Design the moving half of a drone arm's fold joint, with x measured outward from the fold axis. A fork with a 15 mm slot, its floor at x = -12.9 mm and its ears rounded to 9.8 mm radius, carries it on two 4.97 mm pins that enter from the sides and end 4.8 mm from the centre line; a locking sleeve, tapered 1:10 on diameter and 24.3 mm at x = 0, wedges over both halves as far as x = 19, and a carbon tube, 18 mm outside and 15 inside, begins at x = 22 with an M3 locating screw through one side at x = 44. The arm must stop in line with the fork, swing 90 degrees down and stay there, rubbed by a 14.3 mm shoe with a 9.4 mm bore that 185 N pushes out of the slot's floor. Three 3 mm wires and one of 1.6 mm pass through, 57 N of thrust lifts the arm at x = 194, and 240 are needed a year for outdoor use.

Thrust makes 57 x 194 = 11 N·m, and it lifts the arm, so the stop belongs at the top of the heel. I leave that corner square, 12.85 mm behind the axis and 0.05 mm off the fork's floor. The lower corner is rounded to 12.82 mm so that it can swing past. At 90 degrees the shoe drops about 1.2 mm onto the cheeks' edges and holds the arm there.

The part is mostly round, so it is turned from 7075, then milled and hard anodised against wear. The cheeks measure 14.9 mm across with a 9 mm slot between them for the wires, and the 10 mm bore continues that way. They end 10 mm ahead of the axis, just clear of the ears.

The outside follows the sleeve's taper up to 26 mm diameter. A 14.8 mm spigot, 45 mm long, is bonded into the tube; at its root 57 N x 172 mm / 252 mm³ gives 39 MPa. A tapped hole takes the locating screw.

CAD program (OpenSCAD, mm):

```openscad
// Hinge tongue. In this program the fold axis lies at x = 126, not at 0. Its square heel stops it when spread. The brake shoe rubs on the round lower corner, and drops onto the cheeks' edges as a detent when it is folded.

$fn = 96;

SHANK_BORE = 10;
KNUCKLE_D = 22.6;
KNUCKLE_TAPER = 10;
FOLD_X = 126;
HEEL = 12.85;
HEEL_R = 12.82;
TONGUE_W = 14.9;
TONGUE_SLOT = 9;
TONGUE_SHOULDER = 10;
TONGUE_END = 148;
PIN_D = 5;
PIN_PLAY = 0.05;
PIN_GLUE = 0.03;
SPIGOT_D = 14.8;
SPIGOT_L = 45;
LOCK_X = 99;
LOCK_THREAD = 7;
LOCK_RELIEF = 3;
CONE_D = 26;
SPIGOT_CLOCK_X = 170;

// Revolves (diameter, x) points about X.
module turned_x(profile) {
    rotate([0, 90, 0])
        rotate_extrude()
            polygon([for (p = profile) [p[0] / 2, p[1]]]);
}

LOCK_END = LOCK_X + LOCK_THREAD;
KNUCKLE_X = LOCK_END + LOCK_RELIEF;

// The knuckle's diameter there, and the place.
function on_taper(x) = [KNUCKLE_D + (x - KNUCKLE_X) / KNUCKLE_TAPER, x];

SPIGOT_END = TONGUE_END + SPIGOT_L;
TAPER_END = KNUCKLE_X + (CONE_D - KNUCKLE_D) * KNUCKLE_TAPER;
TONGUE_PROFILE = [
    [SHANK_BORE, FOLD_X - HEEL],
    on_taper(FOLD_X - HEEL),
    [CONE_D, TAPER_END],
    [CONE_D, TONGUE_END - 1],
    [CONE_D - 2, TONGUE_END],
    [SPIGOT_D, TONGUE_END],
    [SPIGOT_D, SPIGOT_END - 0.8],
    [SPIGOT_D - 1.6, SPIGOT_END],
    [SHANK_BORE, SPIGOT_END]
];
PIN = PIN_D - PIN_GLUE;

module tongue() {
    difference() {
        turned_x(TONGUE_PROFILE);

        for (cut = [[10, TONGUE_W / 2 + 5], [10, -TONGUE_W / 2 - 5], [TONGUE_SLOT, 0]])
            translate([FOLD_X + TONGUE_SHOULDER - 20, cut[1], 0])
                cube([40, cut[0], 40], center = true);

        translate([FOLD_X, 0, 0])
            rotate([90, 0, 0]) {
                linear_extrude(height = 40, center = true)
                    difference() {
                        translate([-20, -20]) square(20);
                        circle(r = HEEL_R);
                    }
                cylinder(d = PIN + PIN_PLAY, h = 40, center = true);
            }

        translate([SPIGOT_CLOCK_X, 0, 0])
            rotate([90, 0, 0])
                cylinder(d = 3, h = SPIGOT_D);
    }
}

tongue();
```
